Tooth pressure pushes a magnet's rack away from its pinion. This part runs on the rack's back and keeps it in mesh.

- Rack: steel, 8 mm thick, with a flat back 38 mm from the pinion's axis. It travels 26.9 mm each way from the middle, at up to about 1 m/s.
- Post: fixed ground steel, 9.96 mm diameter, parallel to the pinion's axis and 48 mm from it, measured square to the rack.
- Nothing on the post holds the part in line with the rack; it must stay there by itself.
- Load: the magnet pulls the rack up with 1,010 N at most, by a pin on which the rack can swing. The pin is 30 mm from the pinion's axis, and 29.1 mm above it at the bottom of the travel. The teeth of 20° mesh 20 mm from the axis and push the rack back with 1,010 x tan 20° = 370 N. The post lies 3 mm above the axis, 26.1 mm below the pin, so moments about the pin put up to (1,010 x 10 + 370 x 29.1) / 26.1 = 800 N on this part.
- Room: 13 mm round the post's axis.
- Greased at assembly, then 8,000 switching cycles at -25 to 70 °C.
- Two racks per switch, so 6,000 pieces a year.

Between the post's axis and the rack's back there are 48 - 38 = 10 mm. A tread of 9.96 mm radius leaves 0.04 mm, so the rack runs freely but can't back out of mesh.

Two flanges of 23 mm diameter overlap the rack's sides by 1.5 mm. The groove between them is 8.4 mm wide, 0.2 mm more than the rack on each side. They keep the roller in line, since it is otherwise free to wander along the post.

The bore is plain, 10 mm on the 9.96 mm post. At 12 mm width the pressure is 800 / (10 x 12) = 6.7 MPa, which grease and short strokes allow without a needle bearing.

The part is round throughout, so it is turned from bar. 16MnCr5 is case-hardened because the rack's back bears on a narrow line of the tread. Bore and tread are ground afterwards, as the 0.04 mm fits would not survive hardening distortion.

CAD program (OpenSCAD, mm):

```openscad
// Guide roller.

$fn = 96;

RUN = 0.04;
GEAR_T = 8;
POST_DIA = 10;
GUIDE_OFFSET = 48;
GUIDE_FLANGE = 23;
GUIDE_GROOVE = GEAR_T + 0.4;
GUIDE_W = 12;
RACK_BACK = 38;

r = GUIDE_OFFSET - RACK_BACK - RUN;
groove = GUIDE_GROOVE / 2;

module roller() {
    rotate_extrude()
        polygon([
            [POST_DIA / 2, -GUIDE_W / 2],
            [GUIDE_FLANGE / 2, -GUIDE_W / 2],
            [GUIDE_FLANGE / 2, -groove],
            [r, -groove],
            [r, groove],
            [GUIDE_FLANGE / 2, groove],
            [GUIDE_FLANGE / 2, GUIDE_W / 2],
            [POST_DIA / 2, GUIDE_W / 2]
        ]);
}

roller();
```
